Inner end wall of a portable battery pack, 60 a year.

- Datum: pack's underside, centre line.
- The case is a U of 2 mm aluminium sheet, 374 mm inside, 248 mm high, with 2.5 mm inside bends. This wall closes one end and is welded in.
- Two cell modules, 12.7 kg each, are bolted to it with M8 screws at x ±101, heights 35 and 165. A 32 mm gap lies between them.
- The blind-mating plug is centred at height 99. Its flange is 6 mm thick, with M5 screws at (-42, -14) and (42, 14) from the centre, seen from outside the pack. An insulating shroud on its back, 28 wide and 56 high, reaches into the gap.
- A sheet lid lies on top, with a carrying grip over this wall, held at x ±70. Half of a 35 kg pack hangs on it.
- Total wall thickness available: 10 mm.

The wall holds the modules, takes the push of the plug and is lifted by its top edge, so it is a solid plate, not folded sheet. It is 8 mm 5052, which welds well to the case.

Thickness comes from the lid's screws. Four M4 threads go down into the top edge, at x ±70 and ±170, and 8 mm leaves over 2 mm of metal on each side of the tapping hole. The plug's M5 × 12 screws also end inside the plate, 6 mm deep.

The blank is laser cut: 374 mm wide, lower corners at 4 mm radius to clear the case's bends, four 9 mm holes for the modules, and an upright slot 57 × 29 mm, 0.5 mm free all round the shroud. Threads are cut after welding, so heat can't distort them.

The model, in FreeCAD:

```python
"""Plug end, seen from outside the pack: x from the centre line, y up from the pack's underside, z outward from the modules' face."""

import FreeCAD as App
import Part
from FreeCAD import Vector

CLEAR = {3: 3.4, 4: 4.5, 5: 5.5, 6: 6.6, 8: 9, 10: 11, 12: 13.5, 16: 17.5, 20: 22}  # ISO 273, medium
PITCH = {3: 0.5, 4: 0.7, 5: 0.8, 6: 1, 8: 1.25, 10: 1.5, 12: 1.75, 16: 2, 20: 2.5}
PACK = (378, 259, 248)
PACK_T = 2
PACK_END_T = 8
PLUG_Z = 99
PLUG_SCREWS = [(-42, -14), (42, 14)]
SHROUD = (56, 28, 20)  # the plug's insulating back, which reaches through the pack's end into the gap between the modules
MODULE_X = 101
MODULE_SCREWS = [(s * MODULE_X, z) for s in (-1, 1) for z in (35, 165)]
GRIP_SCREWS = 140
PACK_LID_THREAD = 13
PACK_LID_X = (-170, -GRIP_SCREWS / 2, GRIP_SCREWS / 2, 170)


def slot(length, width, height, x, y):
    """An upright slot with round ends, centred on x, y and extruded up from z = 0."""
    r = width / 2
    s = length / 2 - r
    a, b = Vector(x + r, y - s, 0), Vector(x + r, y + s, 0)
    c, d = Vector(x - r, y + s, 0), Vector(x - r, y - s, 0)
    wire = Part.Wire([
        Part.LineSegment(a, b).toShape(),
        Part.Arc(b, Vector(x, y + s + r, 0), c).toShape(),
        Part.LineSegment(c, d).toShape(),
        Part.Arc(d, Vector(x, y - s - r, 0), a).toShape(),
    ])
    return Part.Face(wire).extrude(Vector(0, 0, height))


def tapped(d, depth, origin, direction, pitch=None):
    """A blind thread, from origin along direction, with its pilot hole three pitches deeper."""
    pitch = pitch or PITCH[d]
    thread = Part.makeCylinder(d / 2, depth, origin, direction)
    pilot = Part.makeCylinder(round(d - pitch + 0.01, 1) / 2, depth + 3 * pitch, origin, direction)
    return thread.fuse(pilot)


threads = [(x, PLUG_Z + z) for x, z in PLUG_SCREWS]
cable_hole = True

half = PACK[0] / 2 - PACK_T
end = Part.makeBox(2 * half, PACK[2] - PACK_T, PACK_END_T, Vector(-half, PACK_T, 0))
lower_corners = [
    e for e in end.Edges
    if e.BoundBox.ZLength > PACK_END_T / 2 and abs(e.CenterOfMass.y - PACK_T) < 0.01
]
end = end.makeFillet(4, lower_corners)

holes = [Part.makeCylinder(CLEAR[8] / 2, PACK_END_T, Vector(x, y, 0)) for x, y in MODULE_SCREWS]
holes += [Part.makeCylinder(2.5, PACK_END_T, Vector(x, y, 0)) for x, y in threads]  # M5
if cable_hole:
    holes.append(slot(SHROUD[0] + 1, SHROUD[1] + 1, PACK_END_T, 0, PLUG_Z))
for x in PACK_LID_X:
    holes.append(tapped(4, PACK_LID_THREAD, Vector(x, PACK[2], PACK_END_T / 2), Vector(0, -1, 0)))

result = end.cut(holes).removeSplitter()
Part.show(result)
```
